- Outer body panel over the right front wheel of a taxi car; 500 a year.
- Datum: x rearward from the front axle, y right from the centre, z from the road.
- Its face continues the car's side: y = 914 at the door edge (z = 700), swelling to 942 over the wheel.
- Door shut line: x = 558 at z = 255, 545 at 700, 547 at 950, 590 at 1,055.
- Bonnet shut line: y = 832 at x = -195, 828 at x = 300, then inboard to 672 at x = 505. From there the panel runs on under the windscreen's corner, which laps it by 15 to 30 mm.
- Headlamp and bumper meet it at (x, z) = (-160, 932), (-372, 852) and (-255, 728).
- All shut lines are 4 mm wide.
- Wheel opening: radius 410 about x = -15, z = 350. A plastic trim forms the visible edge and covers the next 52 mm; behind the wheel, below z = 362, it reaches back to x = 554.
- A steel wheelhouse stands behind it and supports it. Its edge meets the panel's back at radius 480 about x = -15, z = 365, from z = 257 behind the wheel, over the top, to x = -147.
- Stones, salt, washing, a leaning hand. Painted body colour.

The face curves both along the car and up it, and swells over the wheel, so it can't be folded or rolled. At 500 a year a press tool is justified on a panel that everyone sees. I draw it from a laser-cut blank of DC01, 0.8 mm thick, a soft steel that takes the swell and then paint.

One piece runs from headlamp to door, so no joint shows. Every shut edge is trimmed 2 mm back from its line, half the 4 mm gap.

The wheel opening is cut at radius 416, 6 mm behind the trim's visible edge, so the raw edge is hidden. Behind the wheel a leg about 155 mm wide runs down beside the door.

The bonnet edge and the door edge are turned in a second tool. The others are plain, which keeps the first one simple. Behind the panel, only the wheelhouse's edge gives support.

That isn't enough for a leaning hand. The rear top corner stands over 400 mm from the wheelhouse's edge, and the front tip over 200 mm. Taken as a flat strip 200 mm wide and 400 mm long, the corner under 100 N sees 100 x 400 / (200 x 0.8² / 6) = 1,875 N/mm², and DC01 yields at 280 or less; the panel's slight curve can't be counted on for the difference. So the bonnet edge has a 20 mm flange, turned down square to the skin from x = -129 to 490. Round the bend near the windscreen it stretches by 20 / 92 = 22%, and DC01 takes 28%. Three M6 bolts, at x = -100, 180 and 429, hold it to brackets less than 300 mm apart. With 20 mm of skin the flange has a section modulus of 86 mm³, so 100 N midway gives at most 100 x 300 / (4 x 86) = 87 N/mm². The softest DC01 yields at about 140.

The panel bears the hand only with its brackets. I ask the wheelhouse's designer for those at the first two bolts, and for two strips 25 mm wide, bonded to the panel's back at the front tip. One runs below the headlamp, from (x, z) = (-335, 835) to (-150, 900). The other carries the wheelhouse's edge on at its radius of 480, from x = -147 to -275. I ask the door frame's designer for the one at the third bolt, and for a strip 25 mm wide bonded behind the door edge. It runs up x = 500 from z = 400 to 950, ahead of x = 515 to clear the door's front edge, which swings in to x = 526. From there it leans back to x = 550 at z = 1,050, and goes on over the shoulder to y = 720.

Outside the wheel opening's trim, corner and tip then reach at most 40 mm past a support, so a palm 80 mm wide presses over the support itself. The widest patch left between supports is about 300 mm across. Taken as flat and held at its rim, it sees 6 x 100 x 1.3 x ln(150 / 40) / (4π x 0.8²) = 128 N/mm² under that palm, also below 140.

A door edge of bare 0.8 mm sheet can cut a hand when the door is open. So it is hemmed: folded back flat by 8 mm, and sealed against salt before it is painted. At 1.6 mm thick, the hem clears the swinging door by about 2 mm.

The model, in build123d:

```python
"""Right wing."""

import functools
import math
from bisect import bisect
from collections import namedtuple
from build123d import *
from OCP.Approx import Approx_IsoParametric
from OCP.BRepBuilderAPI import BRepBuilderAPI_MakeFace
from OCP.GeomAPI import GeomAPI_PointsToBSplineSurface
from OCP.TColgp import TColgp_Array2OfPnt

WHEELBASE = 2750
SKIN = 0.8
GAP = 4
ARCHES = ((-15, 350, 410), (WHEELBASE, 335, 400))  # centre x, centre z, radius of the opening
ARCH_CROWNS = (10, 0)
HANDLES = ((1520, 905), (2480, 940))  # x, z


def curve(*rows):
    """A fair line through rows of (place, value): a natural cubic spline that runs on straight at its ends."""
    xs, ys = zip(*rows)
    n, h = len(xs), [b - a for a, b in zip(xs, xs[1:])]
    bend, lean = [0.0] * n, [0.0] * n
    for i in range(1, n - 1):
        pivot = 2 * (h[i - 1] + h[i]) - h[i - 1] * lean[i - 1]
        lean[i] = h[i] / pivot
        bend[i] = (6 * ((ys[i + 1] - ys[i]) / h[i] - (ys[i] - ys[i - 1]) / h[i - 1]) - h[i - 1] * bend[i - 1]) / pivot
    for i in range(n - 2, 0, -1):
        bend[i] -= lean[i] * bend[i + 1]
    slope = [(ys[i + 1] - ys[i]) / h[i] - h[i] * (2 * bend[i] + bend[i + 1]) / 6 for i in range(n - 1)]
    last = slope[-1] + h[-1] * bend[-2] / 2

    def value(x):
        i = bisect(xs, x) - 1
        if i < 0:
            return ys[0] + slope[0] * (x - xs[0])
        t = x - xs[i]
        if i == n - 1:
            return ys[i] + last * t
        return ys[i] + t * (slope[i] + t * (bend[i] / 2 + t * (bend[i + 1] - bend[i]) / (6 * h[i])))

    return value


def ease(v, start, end):
    """0 at start, 1 at end, and an S between."""
    t = min(max((v - start) / (end - start), 0), 1)
    return t * t * t * (10 + t * (6 * t - 15))


def ridge(v, half):
    return ease(abs(v), half, 0)


def blend(a, b, size):
    """The larger of a and b, with the corner between them rounded."""
    near = max(size - abs(a - b), 0) / size
    return max(a, b) + near**3 * size / 6


FLANK = curve((100, 850), (250, 884), (400, 900), (600, 910), (800, 917), (900, 914), (980, 896), (1060, 862), (1140, 826), (1300, 752), (1500, 640), (1700, 505))  # z, half width
WAIST = curve((-900, 40), (-400, 14), (200, 2), (1400, 0), (2500, 2), (3000, 8), (3600, 55))  # x, how far the flank draws in
BELT = curve((-900, 960), (0, 1015), (560, 1052), (1200, 1080), (1750, 1098), (2400, 1120), (3600, 1150))  # x, z of the window sills
BONNET = curve((-1000, 835), (-820, 925), (-700, 972), (-500, 1036), (-200, 1100), (100, 1137), (400, 1156), (900, 1160))  # x, z on the centre line
ROOF = curve((0, 900), (380, 1132), (800, 1358), (1150, 1503), (1340, 1556), (1600, 1597), (1900, 1613), (2300, 1604), (2800, 1550), (3200, 1476), (3700, 1360))
NOSE = curve((100, -815), (230, -872), (330, -884), (450, -890), (540, -892), (620, -880), (750, -876), (850, -858), (950, -815), (1100, -720))  # z, x on the centre line
NOSE_SWEEP = curve((-220, 13), (0, 0), (220, 13), (400, 50), (500, 84), (600, 128), (700, 184), (800, 256), (900, 350))  # y, how far the nose falls back
TAIL = curve((150, 3450), (330, 3552), (520, 3590), (680, 3582), (790, 3556), (950, 3552), (1070, 3534), (1160, 3488), (1300, 3374), (1450, 3226), (1700, 2940))
SCALLOP = curve((500, 800), (650, 690), (850, 545), (1200, 520), (1700, 560), (2200, 690), (2400, 760))  # x, z of the light catcher in the doors


def flank(x, z):
    """Half the width."""
    y = FLANK(z - (BELT(x) - 1080) * ease(z, 500, 1000)) - WAIST(x) - 90 * ease(x, 2100, 3700) * ease(z, 1000, 1500)
    for (cx, cz, r), swell in zip(ARCHES, ARCH_CROWNS):
        y += (19 + swell * ridge(x - cx, 300)) * ease(math.hypot(x - cx, max(z - cz, 0)), r + 190, r + 10)  # flares
    if 480 < x < 2420:
        y -= 20 * ease(x, 520, 900) * ease(x, 2400, 1900) * ease(z - SCALLOP(x), -70, 15) * ease(z - SCALLOP(x), 330, 0)
    for cx, cz in HANDLES:
        y -= 15 * ridge(math.hypot((x - cx) * 0.75, z - cz - 14), 72)  # finger dishes
    return y + 6 * ridge(z - BELT(x) + 140, 110) * ease(x, -200, 300)  # shoulder line


def crown(x, y):
    """The height of bonnet, windscreen and roof."""
    bonnet = BONNET(x) - y * y * (1.5e-4 + 0.2e-4 * ease(x, -300, -800)) - 45 * ease(x, 450, 900)
    bonnet += 11 * ridge(y - 420 - 0.17 * x, 120) * ease(x, -780, -450) + 5 * ridge(y, 130) * ease(x, 300, -300)  # swages
    return blend(bonnet, ROOF(x) - y * y * (1.35e-4 + 0.55e-4 * ease(x, 1600, 600)), 50)


def nose(y, z):
    return NOSE(z) + NOSE_SWEEP(y)


def body(x, y, z):
    """Below nought inside the body, above it outside."""
    y = abs(y)
    walls = blend(y - flank(x, z), 0.85 * (nose(y, z) - x), 210) if x < 1400 else blend(y - flank(x, z), 0.9 * (x + y * y * 1.7e-4 - TAIL(z)), 300 - 80 * ease(z, 900, 1250))
    return blend(walls, z - crown(x, y), 100 + 70 * ease(x, -800, -200) - 60 * ease(x, 300, 800))


def meet(form, start, way, guess=900.0):
    """How far a ray runs from inside a form to its skin."""
    off = lambda t: form(start[0] + t * way[0], start[1] + t * way[1], start[2] + t * way[2])
    near, far = guess - 20, guess + 20
    while (low := off(near)) > 0:
        near, far = near - 60, near
    while (high := off(far)) < 0:
        near, low, far = far, high, far + 60
    for _ in range(40):
        t = near - low * (far - near) / (high - low)
        if abs(miss := off(t)) < 1e-5:
            break
        near, low, far, high = (t, miss, far, high / 2 if abs(miss) > abs(low) / 2 else high) if miss < 0 else (near, low / 2 if miss > high / 2 else low, t, miss)
    return t


def spaced(start, end, step):
    count = max(round(abs(end - start) / step), 3)
    return [start + (end - start) * k / count for k in range(count + 1)]


def net(form, across, stations, first, last, count):
    """Sections of a form, square to the axis "across". In each, rays fan out from first to last, both (u, v, angle) or
    functions of the station; u and v are the other two axes in order. Each point comes with its inward normal."""
    put = lambda s, u, v: {"x": (s, u, v), "y": (u, s, v), "z": (u, v, s)}[across]
    sections = []
    for s in stations:
        ends, reach, points = [e(s) if callable(e) else e for e in (first, last)], 600.0, []
        for k in range(count + 1):
            u, v, angle = (a + (b - a) * k / count for a, b in zip(*ends))
            start, way = put(s, u, v), put(0, math.cos(math.radians(angle)), math.sin(math.radians(angle)))
            reach = meet(form, start, way, reach)
            at = [a + reach * b for a, b in zip(start, way)]
            points.append((Vector(at), -facing(form, at)))
        sections.append(points)
    return sections


def facing(form, at):
    """The outward normal of a form."""
    x, y, z = at
    return Vector(form(x + 1, y, z) - form(x - 1, y, z), form(x, y + 1, z) - form(x, y - 1, z), form(x, y, z + 1) - form(x, y, z - 1)).normalized()


def surface(sections, depth):
    """The fair face through the sections, at a depth under them."""
    grid = TColgp_Array2OfPnt(1, len(sections), 1, len(sections[0]))
    for i, points in enumerate(sections, 1):
        for j, (at, step) in enumerate(points, 1):
            grid.SetValue(i, j, (at + step * (depth(*at) if callable(depth) else depth)).to_pnt())
    fit = GeomAPI_PointsToBSplineSurface()
    fit.Interpolate(grid, Approx_IsoParametric, False)
    return Face(BRepBuilderAPI_MakeFace(fit.Surface(), 1e-7).Face())


def skin(sections, top, bottom):
    """What lies between two depths under the sections."""
    outer, inner = surface(sections, top), surface(sections, bottom)
    return Solid(Shell([outer, inner, *(Face.make_surface_from_curves(a, b) for a, b in zip(outer.edges(), inner.edges()))]))


FAIR = 9999  # a corner that is rounded as far as its sides allow


def turn_at(corners, k):
    """The ways back and on from a corner, and half the angle between them."""
    at = Vector(*corners[k][:2])
    back, on = ((Vector(*corners[(k + step) % len(corners)][:2]) - at) for step in (-1, 1))
    return back, on, max(min(math.radians(back.get_angle(on)), math.pi - 1e-6), 1e-6) / 2


def settled(corners):
    """Corners as (u, v, radius), with no radius larger than its sides allow."""
    out = []
    for k, c in enumerate(corners):
        back, on, half = turn_at(corners, k)
        out.append((c[0], c[1], min(c[2], 0.48 * min(back.length, on.length) * math.tan(half), 20000) if len(c) > 2 else 0))
    return out


def inset(corners, by):
    """The outline drawn in by so much; less than nought lets it out."""
    hand = math.copysign(1, sum(a[0] * b[1] - a[1] * b[0] for a, b in zip(corners, [*corners[1:], corners[0]])))
    out = []
    for k, (u, v, r) in enumerate(settled(corners)):
        back, on, half = turn_at(corners, k)
        convex, ahead = hand * math.copysign(1, on.cross(back).Z), (on.normalized() - back.normalized()).normalized()
        move = Vector(-ahead.Y, ahead.X) * (hand * by / math.sin(half))
        out.append((u + move.X, v + move.Y, r and max(r - convex * by, 2)))
    return out


def edges_round(corners):
    """The arcs and lines of an outline, in the order of its corners."""
    arcs, ends = [], []
    for k, (u, v, r) in enumerate(settled(corners)):
        back, on, half = turn_at(corners, k)
        at, back, on = Vector(u, v), back.normalized(), on.normalized()
        ends.append((at + back * (r / math.tan(half)), at + on * (r / math.tan(half))))
        if r:
            arcs.append(Edge.make_three_point_arc(ends[k][0], at + (back + on).normalized() * (r / math.sin(half) - r), ends[k][1]))
    return arcs + [Edge.make_line(ends[k - 1][1], ends[k][0]) for k in range(len(ends))]


def outline(corners):
    """A face through corners (u, v) or (u, v, radius)."""
    face = Face(Wire(edges_round(corners)))
    return face if face.normal_at().Z > 0 else -face


def polar(radius, angle, about=(0, 0)):
    return about[0] + radius * math.cos(math.radians(angle)), about[1] + radius * math.sin(math.radians(angle))


def sweep_round(about, radius, start, end, count=4):
    """Corners of an outline that follows a circle from one angle to another."""
    step = (end - start) / count
    return [polar(radius, start, about), *((*polar(radius / math.cos(math.radians(step / 2)), start + step * (k + 0.5), about), radius) for k in range(count)), polar(radius, end, about)]


def prism(corners, along, start, end, draft=0):
    """An outline or a face pushed along an axis; its corners are (y, z), (x, z) or (x, y). With draft it narrows toward its end."""
    plane, way = {"x": (Plane.YZ, 1), "y": (Plane.XZ, -1), "z": (Plane.XY, 1)}[along]
    face, run = plane.offset(way * start) * (corners if isinstance(corners, Face) else outline(corners)), plane.z_dir * (way * (end - start))
    return Solid.extrude_taper(face, run, draft) if draft else Solid.extrude(face, run)


Panel = namedtuple("Panel", "sections top bottom trims holes", defaults=[()])


def cropped(panel, margin=30):
    """As much of a panel's sections as its outlines need."""
    boxes = [prism(*trim).bounding_box() for trim in panel.trims]
    near = lambda at: all(lo - margin < v < hi + margin for box in boxes for v, lo, hi in zip(at, box.min, box.max))
    rows, columns = zip(*((i, j) for i, points in enumerate(panel.sections) for j, (at, _) in enumerate(points) if near(at)))
    return [points[max(min(columns) - 2, 0):max(columns) + 3] for points in panel.sections[max(min(rows) - 2, 0):max(rows) + 3]]


def stencil(panel):
    """The room that a panel's outlines leave."""
    with BuildPart() as room:
        add(prism(*panel.trims[0]))
        for trim in panel.trims[1:]:
            add(prism(*trim), mode=Mode.INTERSECT)
        for hole in panel.holes:
            add(prism(*hole), mode=Mode.SUBTRACT)
    return room.part


def trimmed(panel):
    with BuildPart() as piece:
        add(skin(cropped(panel), panel.top, panel.bottom), clean=False)
        add(stencil(panel), mode=Mode.INTERSECT, clean=False)
    return piece.part


LEFT = ("y", -1000, -300)  # what is trimmed as seen from the left
DOOR_FOOT = 255
WING_LINE = [(558, DOOR_FOOT), (545, 700, FAIR), (540, 950, FAIR), (590, 1055)]
FLAP = [(205, 955, 35), (472, 970, 30), (472, 798, 25), (330, 812, FAIR), (212, 872, 40)]
LAMP_TIP, LAMP_FOOT, BUMPER_SEAM = (-160, 932, 14), (-372, 852), (-255, 728)
BONNET_EDGE = [(-796, -180, FAIR), (-778, -400, FAIR), (-752, -515), (-645, -684, FAIR), (-480, -784, FAIR), (-310, -824, FAIR), (-195, -832), (350, -828, 110), (505, -672, 12), (400, -480, FAIR), (335, -200, FAIR)]


def arch(k, more=0, foot=100):
    cx, cz, r = ARCHES[k]
    return [(cx + r + more, foot), *sweep_round((cx, cz), r + more, 0, 180, 6), (cx - r - more, foot)]


@functools.cache
def wing_net():
    return net(body, "x", spaced(-520, 690, 30), (-500, 170, 180), (-590, 750, 90), 48)


def wing(flap=True):
    side = [BUMPER_SEAM, LAMP_FOOT, (-205, 910, FAIR), LAMP_TIP, (-200, 970), (-200, 1250), (600, 1250), *WING_LINE[::-1], (558, 215), (300, 215), (300, 500)]
    plan = [(-400, -1000), (-400, -833), *BONNET_EDGE[6:9], (530, -650), (700, -690), (700, -1000)]
    return Panel(wing_net(), 0, SKIN, [(inset(side, GAP / 2), *LEFT), (inset(plan, GAP / 2), "z", 200, 1300)], [(arch(0, 6), *LEFT)] + [(FLAP, *LEFT)] * flap)


FLANGE, HEM_W = 20, 8  # how far the bonnet edge is turned down, and the door edge folded back
HEM_STRIP = inset([(700, 200), (558, 200), *WING_LINE, (700, 1055)], -GAP / 2 - HEM_W)


def flange_rows(panel):
    """Sections of the bonnet edge's flange, square to the skin. Each point comes with the way into the wing."""
    edges, rows = edges_round(panel.trims[1][0]), []
    for edge, count in ((edges[-5], 34), (edges[0], 6), (edges[-4], 12)):  # along the bonnet, round the bend, toward the windscreen
        for k in range(count):
            p, along = edge @ ((k + 0.5) / count), edge % ((k + 0.5) / count)
            at = Vector(p.X, p.Y, 700 + meet(body, (p.X, p.Y, 700), (0, 0, 1), 300))
            down = -facing(body, at)
            out = down.cross(along - Vector(0, 0, along.dot(down) / down.Z)).normalized()
            rows.append([(at + down * d, out) for d in spaced(SKIN / 2, FLANGE, 3)])
    return rows[4:-1]  # clear of the headlamp and the windscreen


panel = wing(flap=False)
sheet, rows = trimmed(panel), flange_rows(panel)
flange = skin(rows, 0.5, 0.5 + SKIN)
bolt_holes = [Solid.make_cylinder(3.5, 4, Plane(row[4][0] - row[4][1], z_dir=row[4][1])) for row in rows[2::19]]  # for M6
hem = trimmed(panel._replace(top=SKIN / 2, bottom=2 * SKIN, trims=[(inset(panel.trims[0][0], 0.2), *LEFT), (HEM_STRIP, *LEFT)], holes=()))  # drawn closed, as one with the sheet

with BuildPart() as piece:
    add(sheet, clean=False)
    add(flange, clean=False)
    add(bolt_holes, mode=Mode.SUBTRACT, clean=False)
    add(hem, clean=False)

result = mirror(piece.part, Plane.XZ)
```
